In a robot's wrist, a swinging housing runs on a sealed ball bearing, 75 × 95 × 10 mm. The bearing's inner ring slides on a fixed steel sleeve of 75 mm diameter, so that the sleeve can be drawn out for service. Something has to keep the bearing from creeping along it.

Requirements:
- Fill the space between the bearing's face and the wrist's cheek, nominally 5 mm.
- The cheek's face is left as cast, so the space varies from wrist to wrist.
- Slip over the sleeve by hand.
- Leave the housing free to turn ±122.5°. The bearing's outer ring turns with it.
- Carry only the force of creep; the gear unit on the far side takes the side loads.
- Stay free of burrs, next to a seal.
- 20 a year.

The varying gap settles how this part is made. Instead of machining the cheek inside a deep casting, I use a flat ring whose thickness is picked to suit each wrist. The nominal one is 4.76 mm sheet, which leaves 0.24 mm of play in a 5 mm gap.

Rings are laser-cut from S235 with an outside of 85 mm, since a strip only 1.8 mm wide could warp in the heat of the cut. The outside is then turned down to 79 mm and the rings are tumbled, which takes off the burrs that could reach the seal. Mild steel is enough, since the ring only stops creep.

The bore is 75.4 mm, so it slips over the 75 mm sleeve. The finished outside is 79 mm, which gives a land 1.8 mm wide. It should press on the inner ring alone, and on a bearing this thin the inner shoulder is only about 3 mm wide. Left at 85 mm, the land would reach about 2 mm past it, over the seal, which turns with the outer ring. At 79 mm it ends about 1 mm inside the shoulder's edge, and 1.8 mm is enough against creep. The ring must still be tried against the bearing actually bought, and turned down further if it touches the seal or the outer ring.

CAD program (FreeCAD, mm):

```python
"""Keeper ring."""

import FreeCAD as App
import Part
from FreeCAD import Vector

SWING_BEARING = (75, 95, 10)

# it bears on the inner ring's shoulder, clear of the seal
outer = Part.makeCylinder((SWING_BEARING[0] + 4) / 2, 4.76)
bore = Part.makeCylinder((SWING_BEARING[0] + 0.4) / 2, 4.76)

result = outer.cut(bore)
Part.show(result)
```
